Each of a pool cleaner's two water outlets needs a flap that its own jet (1.3 N) pushes open and that the other pump's suction, up to 5 kPa, holds shut. It is in plain view and full sun.

Measure from the hinge axis, at the flap's top edge. The hinge seat is an open slot 4.3 mm wide and 84.6 mm long. Two keepers, 1.8 mm thick, come down over the hinge at 21 mm on each side of the middle. When shut, the flap leans 40° from upright on the outlet's rim, which lies 1.9 mm behind the axis. The rim's outside is 61 mm wide, and its lower edge ends 31 mm from the axis at the nose and 26 mm at the tail. The recess round the flap is 77 mm wide at the hinge. The flap swings through 60°. We need 400,000 a year, two per cleaner.

A jet of 1.3 N has to lift this flap, so it should weigh next to nothing in water. ASA is only 1.07 times as dense as water and stands the sun. One moulding makes plate and hinge together.

The hinge is a bar of 3.8 mm, 84 mm long, with 0.5 mm of play in its slot, so grit washes through. Two notches, 2.8 mm wide, bare it where the keepers hold it down.

The plate is 76 mm wide at the hinge, 63 mm at the bottom and 33 mm long, so it covers the outlet's opening all round. Its back lies 1.9 mm behind the axis, flat on the rim.

The outer face is dished, leaving about 1.8 mm near the lower edge and 3.1 mm at the rim and hinge. Over a clear span of about 27 mm, 5 kPa bends it with less than 1 MPa. The gate is on the bar's end, out of sight.

The part in build123d (millimetres):

```python
"""Outlet flap, laid flat: x is the hinge axis, the lower edge lies toward -y, and the outer face is up."""

import math
from build123d import *

DRAFT = 1.0
FLAP_TOP_W, FLAP_LOW_W, FLAP_L, FLAP_BAR_D, FLAP_BAR_L, FLAP_FACE, KNUCKLE_Y = 76, 63, 33, 4, 84, 1.2, 21


def mitres(points, closed=True):
    """For each corner, the step that moves both of its sides 1 mm to their left."""
    steps, n = [], len(points)
    for k, p in enumerate(points):
        pairs = [(points[k - 1], p)] * (closed or k > 0) + [(p, points[(k + 1) % n])] * (closed or k < n - 1)
        left = [Vector(a[1] - b[1], b[0] - a[0]).normalized() for a, b in pairs]
        steps.append((left[0] + left[-1]) / (1 + left[0].dot(left[-1])))
    return steps


def anticlockwise(points):
    return points if sum(a[0] * b[1] - b[0] * a[1] for a, b in zip(points, points[1:] + points[:1])) > 0 else points[::-1]


def outline(corners, z=0.0, inset=0.0):
    """A closed wire of lines and arcs from corners (x, y, radius), moved inward by inset."""
    corners = anticlockwise(list(corners))
    spots = [Vector(c[0], c[1], z) + step * inset for c, step in zip(corners, mitres(corners))]
    bends = []
    for k, p in enumerate(spots):
        a, b = (spots[k - 1] - p).normalized(), (spots[(k + 1) % len(spots)] - p).normalized()
        half = math.radians(a.get_angle(b)) / 2
        if corners[k][2]:
            r = max(corners[k][2] - math.copysign(1, b.cross(a).Z) * inset, 0.3)
            bends.append([p + a * r / math.tan(half), p + (a + b).normalized() * (r / math.sin(half) - r), p + b * r / math.tan(half)])
        else:
            bends.append([p])
    edges = []
    for bend, following in zip(bends, bends[1:] + bends[:1]):
        edges += [Edge.make_three_point_arc(*bend)] if len(bend) > 1 else []
        edges.append(Edge.make_line(bend[-1], following[0]))
    return Wire(edges)


def prism(corners, z0, z1, draft=DRAFT, inset=0.0):
    """The outline at z0, carried to z1, where it is smaller by its draft."""
    ends = [outline(corners, z0, inset), outline(corners, z1, inset + abs(z1 - z0) * math.tan(math.radians(draft)))]
    return Solid.make_loft(ends, ruled=True) if draft else Solid.extrude(Face(ends[0]), (0, 0, z1 - z0))


def block(x0, x1, y0, y1, z0, z1):
    return Solid.make_box(abs(x1 - x0), abs(y1 - y0), abs(z1 - z0), Plane((min(x0, x1), min(y0, y1), min(z0, z1))))


def lengthwise(corners, x0, x1, draft=0.0):
    """A front profile (y, z, radius) carried from x0 to x1."""
    return prism([(*c, 0)[:3] for c in corners], x0, x1, draft).transform_shape(Plane.YZ.reverse_transform)


back, top, low = -FLAP_BAR_D / 2, FLAP_TOP_W / 2, FLAP_LOW_W / 2
dish = [(1.5 - top, 2, 0), (4 - low, 4 - FLAP_L, 6), (low - 4, 4 - FLAP_L, 6), (top - 1.5, 2, 0)]
ramp = [(-FLAP_L, back + 1.6), (-6, FLAP_FACE), (-6, FLAP_FACE + 1), (-FLAP_L, FLAP_FACE + 1)]  # the dish runs out toward the hinge
with BuildPart() as flap:
    add(prism([(-top, 0, 0), (-low, -FLAP_L, 7), (low, -FLAP_L, 7), (top, 0, 0)], back + 0.1, FLAP_FACE, 2))
    add(prism(dish, FLAP_FACE + 0.1, back + 1.5, 50) & lengthwise(ramp, -top, top), mode=Mode.SUBTRACT)
    add([block(y - 1.4, y + 1.4, -5.5, 1, -3, 3) for y in (-KNUCKLE_Y, KNUCKLE_Y)], mode=Mode.SUBTRACT)
    Cylinder(FLAP_BAR_D / 2 - 0.1, FLAP_BAR_L, rotation=(0, 90, 0))

result = flap.part
```
